Design the cam of a snap-action switch. It loads two sprung rollers, which then throw a rocker the other way. Datum: its axis, with z = 0 on the support plate and x along a lifter bar.

- A 6 mm square shaft, ending at z = 6.6, turns it 60° anticlockwise to ON, seen from +z, with at most 2 N·m.
- It bears in a 12.2 mm hole from z = 0 to -3.5. The rocker's 12.2 mm bore turns on it up to z = 7.8; above that, 15.6 mm radius is free but for the rollers' forks. These are 12.4 mm wide, reach 2.8 mm inward of the rollers' axes and up to z = 16.5, and leave z = 7.5 to 12.5 open for the cam's edge.
- The opposed 6 mm rollers, 4.4 mm wide at z = 10, press with 46 N at 11.4 mm radius and 93 N at 18.1 mm. They lie at 106° at OFF, 74° at ON.
- Dead centre: 50° toward ON, 18° toward OFF. Opening lifts the bar against 57 N.
- The 3 mm bar's underside is at z = 16.5 open, 13.3 closed. If it stays down, block the shaft at least 10° before OFF, against 4 N·m.
- 30,000 a year.

The cam stores the hand's work in two springs, and it must also block the shaft if the contacts stay shut. I press and sinter it in steel, which forms the curved edge without machining, and harden it for the rollers.

Two opposite points, rounded to 0.8 mm, give the dead centres. From each point one flank falls from 15 to 7.8 mm radius within about 65°. The rollers run down this steep side when the contacts open, where the rocker has to lift the bar against 57 N. The other flank takes about 115°, because closing needs less push.

The edge is 4.4 mm thick, as wide as the rollers. The 12 mm hub carries both cam and rocker, and leaves 1.6 mm of steel outside the relieved corners of the 6.1 mm square hole.

Two lobes rise 4.1 mm above the cam's top face. At OFF their tops lie 0.2 mm below the level of the lifted bar's underside; a bar that has stayed down meets their slopes first. By then the rollers are past the points and push the cam on toward OFF, with about 2 × 86 N × 7.6 mm per radian = 1.3 N·m. If both lobes share this and the shaft's 4 N·m, each takes 5,300 / (2 × 9.25) = 286 N, which is to be tested.

The model, in CadQuery:

```python
"""Cam."""

from math import cos, hypot, radians, sin
import cadquery as cq

SWING, CREST = 32, 50  # the rocker's throw; the shaft's angle at dead centre toward ON (CREST - SWING toward OFF)
SHAFT = 6
SHAFT_END = 6.6
SHAFT_HOLE = 6.1
CAM_HUB = 12
CAM_HUB_END = -2.5
CAM_T = 4.4
CAM_FLANK = ((15.1, 0), (14.6, 4), (10.3, 30), (8.2, 49), (9, 91), (11, 117), (15.1, 180))  # radius and angle, point to point
PAWL_H = 13
ROCKER_H = 16.5
LOBE_IN = 8
LOBE_OUT = 10.5
PAWL_Z = ROCKER_H - PAWL_H / 2
CAM_Z = PAWL_Z - CAM_T / 2


def level(z):
    return cq.Workplane("XY", origin=(0, 0, z))


def polar(r, angle):
    return r * cos(radians(angle)), r * sin(radians(angle))


def ramps(inner, outer, base, stations):
    """Two opposite face cams about z, from a base level to the height at each angle"""
    pair = []
    for side in (0, 180):
        sections = []
        for angle, z in stations:
            lean = 0.1 * abs(z - base)
            profile = ((inner, base), (outer, base), (outer - lean, z), (inner + lean, z))
            points = [cq.Vector(*polar(r, side + angle), h) for r, h in profile]
            sections.append(cq.Wire.makePolygon(points, close=True))
        pair.append(cq.Solid.makeLoft(sections, ruled=True))
    return cq.Workplane("XY").newObject(pair)


def cam_plate():
    """Steep behind each point, to open the contacts against their springs; gentle before it, to close them"""
    outline = level(CAM_Z).moveTo(*polar(CAM_FLANK[0][0], 90 + SWING / 2 - CREST))
    for side in (90, 270):
        points = [polar(r, side + SWING / 2 - CREST + angle) for r, angle in CAM_FLANK]
        outline = outline.threePointArc(points[1], points[2])
        for point in points[3:]:
            outline = outline.tangentArcPoint(point, relative=False)
    plate = outline.close().extrude(CAM_T)
    return plate.edges("|Z").filter(lambda e: hypot(e.Center().x, e.Center().y) > 15).fillet(0.8)


def shaft_hole():  # square, with relieved corners
    depth = SHAFT_END - CAM_HUB_END
    return (
        level(CAM_HUB_END)
        .rect(SHAFT_HOLE, SHAFT_HOLE)
        .extrude(depth)
        .rarray(SHAFT - 0.5, SHAFT - 0.5, 2, 2)
        .circle(0.5)
        .extrude(depth)
    )


top = CAM_Z + CAM_T
hub = level(CAM_HUB_END).circle(CAM_HUB / 2).extrude(CAM_Z - CAM_HUB_END)
cam = cam_plate().union(hub).cut(shaft_hole())
# Past dead centre these lobes follow the lifter up: with a welded contact the shaft can't reach OFF
cam = cam.union(
    ramps(LOBE_IN, LOBE_OUT, top - 1, ((-11.5, top - 0.1), (4, ROCKER_H - 0.2), (14, ROCKER_H - 0.2), (18, top - 0.1)))
)

result = cam
```
